- Sets where an air slide stops at the end of its outward stroke.
- Bracket: 16 mm thick, threaded M14 x 1.5 right through. Datum: its rear face.
- The bolt's rear end must be adjustable from 0.5 to 5.5 mm beyond the datum.
- A lock nut, 5 mm thick, tightens against the bracket's front face.
- A soft tip plugs into the rear end: head 11 mm, stem 7.3 mm and 4.5 mm long, with an 8 mm bead between 2.2 and 3.5 mm down.
- The user turns the bolt from the front with a 6 mm hexagon key.
- Load along the axis: 687 N held, 2,000 N in each knock.
- 3,000 a year, for indoor machines.

Bracket, nut and adjustment add up to 16 + 5 + 5 = 26 mm. I make the bolt 30 mm long, so that the nut is fully engaged at both limits and the rear chamfer costs the bracket at most 0.5 mm of thread. It is threaded over its whole length and has no head, which lets it pass through nut and bracket.

The rear pocket is 7 mm across and 4.5 mm deep, undercut to 8.2 mm behind a 2 mm land. The tip's bead snaps in there, and its stem stands on the floor. The weakest ring, between undercut and thread root, is about 63 mm²; a knock gives 2,000 / 63 = 32 MPa.

That low stress allows free-cutting steel, turned and threaded from bar. The front socket is drilled 8 mm deep and broached 6 mm, so chips have somewhere to go. Nickel plating keeps rust off. The 1 mm end chamfers leave a 12 mm face, enough for the tip's head.

CAD program (CadQuery, mm):

```python
"""Stop bolt.

z runs from the bolt's front end to its rear end; the bracket's rear face lies at z = 24.5 to 29.5, as the bolt is set.
"""

import math
import cadquery as cq

LEAD = 0.5  # lead-in chamfers
POINT = 140  # drill point angle
BOLT_L = 30
BOLT_D = 14  # ISO 261 fine thread, drawn plain
BOLT_CHAMFER, SOCKET, SOCKET_DEPTH, SOCKET_PILOT, SOCKET_PILOT_DEPTH = 1, 6.05, 6, 6.1, 8
TIP_STEM = 7
TIP_STEM_L = 4.5
BEAD = 0.5
BEAD_LAND = 2
BEAD_PLAY = 0.2


def point_length(d):
    return d / 2 / math.tan(math.radians(POINT / 2))


def drilled_hole(d, depth, lead):
    return (
        cq.Workplane("XZ")
        .polyline([
            (0, 0),
            (d / 2 + lead, 0),
            (d / 2, lead),
            (d / 2, depth),
            (0, depth + point_length(d)),
        ])
        .close()
        .revolve(360, (0, 0, 0), (0, 1, 0))
    )


def bead_room(d):
    return d + 2 * BEAD + BEAD_PLAY


def plug_pocket(d, depth):
    """A pocket that is undercut for a plug's bead."""
    return (
        cq.Workplane("XZ")
        .polyline([
            (0, 0),
            (d / 2 + LEAD, 0),
            (d / 2, -LEAD),
            (d / 2, -BEAD_LAND),
            (bead_room(d) / 2, -BEAD_LAND),
            (bead_room(d) / 2, -depth),
            (0, -depth),
        ])
        .close()
        .revolve(360, (0, 0, 0), (0, 1, 0))
    )


socket = cq.Workplane("XY").polygon(6, SOCKET / math.cos(math.pi / 6)).extrude(SOCKET_DEPTH)  # ISO 2936 key, 6 mm

bolt = (
    cq.Workplane("XY")
    .circle(BOLT_D / 2)
    .extrude(BOLT_L)
    .edges("%CIRCLE")
    .chamfer(BOLT_CHAMFER)
    .cut(plug_pocket(TIP_STEM, TIP_STEM_L).translate((0, 0, BOLT_L)))
    .cut(drilled_hole(SOCKET_PILOT, SOCKET_PILOT_DEPTH, LEAD))
    .cut(socket)
)

result = bolt
```
